- Job: hold a laser scanner and nod it from 45 degrees forward to 75 back.
- Datum: the tilt axis, midway between its supports; z up with the scanner upright.
- Scanner: base 50 x 50 mm and 43 mm high, with its turning, scanning head above that. Two M3 threads underneath, at (−20, −20) and (20, 20); its cable leaves below, 10 mm right of the middle. Mass 160 g.
- Right end: a servo horn, its face 32 mm from the middle, four M2.5 screws on a 14 mm circle and a centre screw that must be reached from inside.
- Left end: a pressed 6 mm pivot pin, its shoulder 32 mm from the middle.
- The uprights' inner faces are 80 mm apart.
- Servo peak 2 N m. Two needed a year.

A U of 6061 does it: a floor under the scanner and a cheek at each end of the axis. I mill the outline from the side, then clear the room between the cheeks. The pivot pin's hole and the horn's screw holes are made in one jig, so they share an axis. A bent sheet U would leave that to the bends.

The cheeks stand 52 mm apart, 1 mm clear of the scanner on each side, and are 6 mm thick to reach the horn and the pin's shoulder. That is also enough thread for the horn screws, which see 2 / (4 x 0.007) = 71 N each at the servo's peak.

The floor is 4 mm thick, its top 17 mm below the axis, so the axis passes through the scanner's base and little weight hangs off it. The cheeks end 11 mm above the axis. The scanning head starts at 26 mm, so they don't block its view. A 10 mm hole lets the cable out.

The part in build123d (millimetres):

```python
"""Cradle. Upright, with the tilt axis along y through the origin."""

from build123d import *

PITCH = {2.5: 0.45, 3: 0.5, 4: 0.7, 5: 0.8, 6: 1, 8: 1.25}
CLEAR = {2.5: 2.9, 3: 3.4, 4: 4.5, 5: 5.5, 8: 9}
CRADLE_LOW, CRADLE_T, CHEEK_IN, CHEEK_T, CHEEK_R, HORN_PCD = -21, 4, 26, 6, 11, 14
SCANNER = 50
SCANNER_HOLES = ((-20, -20), (20, 20))
SCANNER_CABLE_Y = 10
UP, DOWN = (Align.CENTER, Align.CENTER, Align.MIN), (Align.CENTER, Align.CENTER, Align.MAX)
X = Vector(1, 0, 0)
Y = Vector(0, 1, 0)
SIDES = (-1, 1)


def at(point, out, across=None):
    """A place whose z points out of the face that a hole or screw enters."""
    return Plane(point, x_dir=across, z_dir=out).location


def ring_of(pcd, count, z, start=0, out=1):
    return [Rot(0, 0, start + k * 360 / count) * Pos(pcd / 2, 0, z) * Rot(0 if out > 0 else 180, 0, 0) for k in range(count)]


def bore(places, d, depth):
    with Locations(*places):
        Cylinder(d / 2, depth, align=DOWN, mode=Mode.SUBTRACT)


def tapped(places, d, depth, blind=True):
    bore(places, d, depth)
    if blind:
        bore(places, round(d - PITCH[d], 2), depth + 3 * PITCH[d])


def rounded(corners):
    """An outline through (x, y, corner radius)."""
    area = sum(a[0] * b[1] - a[1] * b[0] for a, b in zip(corners, corners[1:] + corners[:1]))
    with BuildSketch() as outline:
        Polygon(*[c[:2] for c in (corners if area > 0 else corners[::-1])], align=None)
        for x, y, r in corners:
            if r:
                fillet(outline.vertices().sort_by_distance((x, y, 0))[0], r)
    return outline.sketch


def side_plane(y):
    """Sketch x and y are the body's x and z; it faces -y."""
    return Plane((0, y, 0), x_dir=X, z_dir=-Y)


HORN_HOLES = [at((0, CHEEK_IN + CHEEK_T, 0), Y, X) * p for p in ring_of(HORN_PCD, 4, 0)]

half, floor = SCANNER / 2, CRADLE_LOW + CRADLE_T
with BuildSketch() as cheek:
    add(rounded([(-half, CRADLE_LOW, 0), (half, CRADLE_LOW, 0), (half, floor, 0), (8.3, 7.2, 0), (-8.3, 7.2, 0), (-half, floor, 0)]))
    Circle(CHEEK_R)
with BuildPart() as cradle:
    extrude(side_plane(0) * cheek.sketch, CHEEK_IN + CHEEK_T, both=True)
    with Locations((0, 0, floor)):
        Box(2 * SCANNER, 2 * CHEEK_IN, 40, align=UP, mode=Mode.SUBTRACT)
    bore([Pos(x, y, floor) for x, y in SCANNER_HOLES], CLEAR[3], CRADLE_T)
    bore([Pos(0, SCANNER_CABLE_Y, floor)], 10, CRADLE_T)
    bore([at((0, s * (CHEEK_IN + CHEEK_T), 0), Y * s) for s in SIDES], 6, CHEEK_T)
    tapped(HORN_HOLES, 2.5, CHEEK_T, blind=False)

result = cradle.part
```
